All cables and air enter a palletizing robot through one panel that closes a 490 × 90 mm opening (corner radius 20 mm) in its base to IP67. From the opening's middle, the milled face round it has M6 threads at 0, ±134 and ±268 mm along and ±66 mm across; the panel carries two power sockets (cut-out 113 × 36 mm, flange 140 × 44 mm, M4 screws at ±65 and ±16 mm), four M20 fittings, four M12 push buttons and an M6 earth screw, whose bodies reach back through the opening, and seals with foam 3 mm thick and 13 mm wide that wants squeezing by a third. Yearly need: 400.

Many holes in one flat piece suit the laser. The panel is 4 mm DC01, 560 × 150 mm, zinc plated, and carries nearly six turns of each M4 thread without nuts.

Foam squeezed by screws alone would end up uneven. So the back has a milled groove, 2 mm deep and 15 mm wide round the opening. The panel seats metal on metal outside it, and the 3 mm foam is always left with 2 mm. The ten screw holes lie outside the groove, so water that creeps past a screw stays on the wet side of the foam. The eight M4 threads and the earth screw's go right through the panel inside the foam, so these nine screws go in with a locker that also seals the thread; dry, they would let water into the base.

Everything else keeps inside the opening. The two sockets take the middle, 146 mm apart, which leaves 6 mm between their flanges. Buttons and key switch share one end, and the air and signal fittings the other. M20 holes are 20.4 mm and button holes 12.3 mm. The earth screw has its own M6 thread above the key switch.

CAD program (FreeCAD, mm):

```python
"""Connector panel."""

import FreeCAD as App
import Part
from FreeCAD import Vector

CLEAR = {3: 3.4, 4: 4.5, 5: 5.5, 6: 6.6, 8: 9, 10: 11, 12: 13.5, 16: 17.5, 20: 22, 24: 30}
SHEET = 4
PANEL_OPENING = (490, 90)
OPENING_CORNER = 20
PANEL_GROOVE = 2
GASKET_BAND = 13
PANEL_SIZE = (560, 150)
PANEL_CORNER = 10
PANEL_SCREWS = [(x, y) for x in (-268, -134, 0, 134, 268) for y in (-66, 66)]


def slab(size, r, z0, z1, at=(0, 0)):
    """A block from z0 to z1, centred on a point, its upright edges rounded by r."""
    corner = Vector(at[0] - size[0] / 2, at[1] - size[1] / 2, z0)
    block = Part.makeBox(size[0], size[1], z1 - z0, corner)
    return block.makeFillet(r, [e for e in block.Edges if e.BoundBox.ZLength > (z1 - z0) / 2])


def grown(size, by):
    return size[0] + 2 * by, size[1] + 2 * by


def gasket_bed(opening, z0, z1):
    """The step round an opening in which its foam gasket lies."""
    return slab(grown(opening, GASKET_BAND + 1), OPENING_CORNER + GASKET_BAND + 1, z0, z1)


HOODS, HOOD_SCREWS = [(-70, 0), (76, 0)], [(x, y) for x in (-65, 65) for y in (-16, 16)]  # motor power; tool power and signals
SIGNAL_SOCKET, AIR_INLETS, KEY_SWITCH, BUTTONS = (220, 0), [(170, 22), (170, -14)], (-160, 0), [(x, y) for x in (-226, -192) for y in (17, -17)]
HOOD_WINDOW = (113, 36)
PANEL_EARTH = (-160, 33)
BULKHEAD = 20


def sized(points, d):
    return [(x, y, d) for x, y in points]


PANEL_FIELD = grown(PANEL_OPENING, -1)
CLEARANCE_HOLES = [*sized(PANEL_SCREWS, CLEAR[6]), *sized([SIGNAL_SOCKET, KEY_SWITCH, *AIR_INLETS], BULKHEAD + 0.4), *sized(BUTTONS, 12.3)]
# a thread is plain, at its major diameter
PANEL_HOLES = [*sized([(x + u, y + v) for x, y in HOODS for u, v in HOOD_SCREWS], 4), *sized([PANEL_EARTH], 6)]


def make_connector_panel():
    panel = slab(PANEL_SIZE, PANEL_CORNER, 0, SHEET)
    holes = [Part.makeCylinder(d / 2, SHEET + 2, Vector(x, y, -1)) for x, y, d in CLEARANCE_HOLES + PANEL_HOLES]
    windows = [slab(HOOD_WINDOW, 3, -1, SHEET + 1, at) for at in HOODS]
    groove = gasket_bed(PANEL_OPENING, -1, PANEL_GROOVE).cut(slab(PANEL_FIELD, OPENING_CORNER - 1, -2, PANEL_GROOVE + 1))
    return panel.cut(holes + windows).cut(groove)


result = make_connector_panel()
Part.show(result)
```
